Two of these posts, 100 mm apart, hold an actuator's housing above its mounting flange, and a moving crossarm slides along them with forks 12.4 mm wide. Taking the flange's upper face as datum, the flange is 6 mm thick with an 8.4 mm hole, and a 1.2 mm washer and a 6.8 mm M8 nut go below it; at 142 mm above the datum lies the floor of a housing seat, 12.1 mm wide and 3 mm deep, with an M8 thread 17.5 mm deep beyond it, countersunk to 8.2 mm. One post carries up to 1,250 N lengthwise and 24 N sideways from its fork, up to 96 mm above the datum, plus half of a 2.5 kg housing that may hang out horizontally with its centre up to 100 mm beyond the seat. The yearly need is 20,000, for damp plant rooms.

The forks want a smooth, straight surface over the whole length, so I start from 12 mm bright bar and turn only the ends. Free-cutting steel suits two threads per piece, and the stress allows it: 1,250 N on the 6.1 mm thread relief is 43 MPa. The hanging housing adds 25 N x 242 mm / 2 = 3 N m, at most 136 MPa there. The fork's push adds at most 24 N x 96 mm = 2.3 N m, or 103 MPa. Together that is 282 MPa, and this bar, cold drawn, yields at about 400 MPa.

Both ends are M8 against a square shoulder. Each thread starts with a relief two pitches long, because a thread can't be cut right up to a shoulder and the post must seat on its face. The lower stud is 15.5 mm long, 1.5 mm more than flange, washer and nut. The upper one is 15 mm, so it ends before the 17.5 mm thread does. The upper shoulder has only a 0.2 mm edge, which keeps 53 mm2 of contact on the housing; the lower one has 0.5 mm. Zinc plating protects it.

The model, in FreeCAD:

```python
"""Pillar."""

import FreeCAD as App
import Part
from FreeCAD import Vector

LEAD_IN = 0.5
PILLAR_D = 12
PILLAR_L = 142
STUD_D = 8
STUD_PITCH = 1.25
STUD_L = 15.5
TENON_L, SHOULDER_EDGE = 15, 0.2  # the upper M8 end, run into the housing to 8 N m with thread lock, and its shoulder's edge


def half_section(*points):
    """A face to revolve about Z, from (radius, height) corners."""
    corners = [Vector(x, 0, z) for x, z in points]
    return Part.Face(Part.makePolygon(corners + corners[:1]))


def stud_outline(length):
    """(radius, distance from the shoulder) of a threaded end with its relief and chamfer."""
    d, pitch = STUD_D, STUD_PITCH
    root = round(d - 1.5 * pitch, 1) / 2
    return [(root, 0), (root, 2 * pitch), (d / 2, 2 * pitch), (d / 2, length - 0.8 * pitch), (d / 2 - 0.8 * pitch, length)]


r = PILLAR_D / 2
pillar = half_section((0, -STUD_L), *[(x, -z) for x, z in stud_outline(STUD_L)[::-1]],
                      (r - LEAD_IN, 0), (r, LEAD_IN), (r, PILLAR_L - SHOULDER_EDGE), (r - SHOULDER_EDGE, PILLAR_L),
                      *[(x, PILLAR_L + z) for x, z in stud_outline(TENON_L)],
                      (0, PILLAR_L + TENON_L)).revolve(Vector(0, 0, 0), Vector(0, 0, 1), 360)

result = pillar
Part.show(result)
```
